- Closes the top and the upper rear of a dispensing head's cover, and becomes one piece with it.
- Datum: the ram's nose face, at the head's middle and the cover's lower edge; x right, y back, z up.
- Cover: 1.2 mm steel round the front and sides. Inside it measures x ±38.8 with its front at y -45.8 and front corners of 5.8 mm radius. Its sides reach back to y 52 from z 84 to 154, with a 2.4 mm radius at the upper rear corner.
- Motor brake inside: ends at y 50.
- Conduit fitting: faces back at x 21, z 112, 27.7 mm over its corners. It sits on an inner bracket that closes x 5.5 to 38.5, z 85 to 129, and stays put when the cover is lifted straight up.
- Painted, seen from all sides; drips. 250 a year.

Top and rear wall meet in a straight edge, so I bend them from one piece and save a weld there. It is 1.2 mm DC01, as thick as the cover it is welded into, and it is powder coated with it afterwards. The bend's 2.4 mm outside radius follows the cover's sides.

The rear wall's outer face is flush with the cover at y 52. Its inner face, at 50.8, clears the brake by 0.8 mm, so thicker sheet would soon touch.

The fitting must pass when the cover goes up, so the rear wall has a notch that is open at the bottom. It starts 14.5 mm left of the fitting's axis and ends 14.5 mm above it. On the right it runs out to the edge: stopping at the same distance would leave a strip only 3.3 mm wide beside the weld. The bracket behind closes the notch.

The model, in CadQuery:

```python
"""Head cap. Top and rear wall of the head, welded into the cover."""

import cadquery as cq

SHEET = 1.2                                   # every cover and bracket
TIGHT_BEND = 2 * SHEET                        # outside radius
FITTING_ROOM = 29
HEAD_HALF = 40
HEAD_FRONT = -47
HEAD_REAR = 52
HEAD_STEP = 84
HEAD_H = 154
HEAD_R = 7
HEAD_FITTING = (21, 112)

half, front = HEAD_HALF - SHEET, HEAD_FRONT + SHEET

# Bent sheet: rear wall and top
cap = (
    cq.Workplane("YZ")
    .moveTo(HEAD_REAR, HEAD_STEP)
    .lineTo(HEAD_REAR, HEAD_H - TIGHT_BEND)
    .tangentArcPoint((HEAD_REAR - TIGHT_BEND, HEAD_H), relative=False)
    .lineTo(front, HEAD_H)
    .lineTo(front, HEAD_H - SHEET)
    .lineTo(HEAD_REAR - TIGHT_BEND, HEAD_H - SHEET)
    .tangentArcPoint((HEAD_REAR - SHEET, HEAD_H - TIGHT_BEND), relative=False)
    .lineTo(HEAD_REAR - SHEET, HEAD_STEP)
    .close()
    .extrude(half, both=True)
)

# Front corners of the top
cap = cap.edges("|Z").edges("<Y").fillet(HEAD_R - SHEET)

# Room for the fitting in the rear wall
left, top = HEAD_FITTING[0] - FITTING_ROOM / 2, HEAD_FITTING[1] + FITTING_ROOM / 2
notch = (
    cq.Workplane("XZ", origin=(0, HEAD_REAR, 0))
    .moveTo(left, HEAD_STEP)
    .lineTo(half, HEAD_STEP)
    .lineTo(half, top)
    .lineTo(left + 3, top)
    .tangentArcPoint((left, top - 3), relative=False)
    .close()
    .extrude(SHEET)
)

result = cap.cut(notch)
```
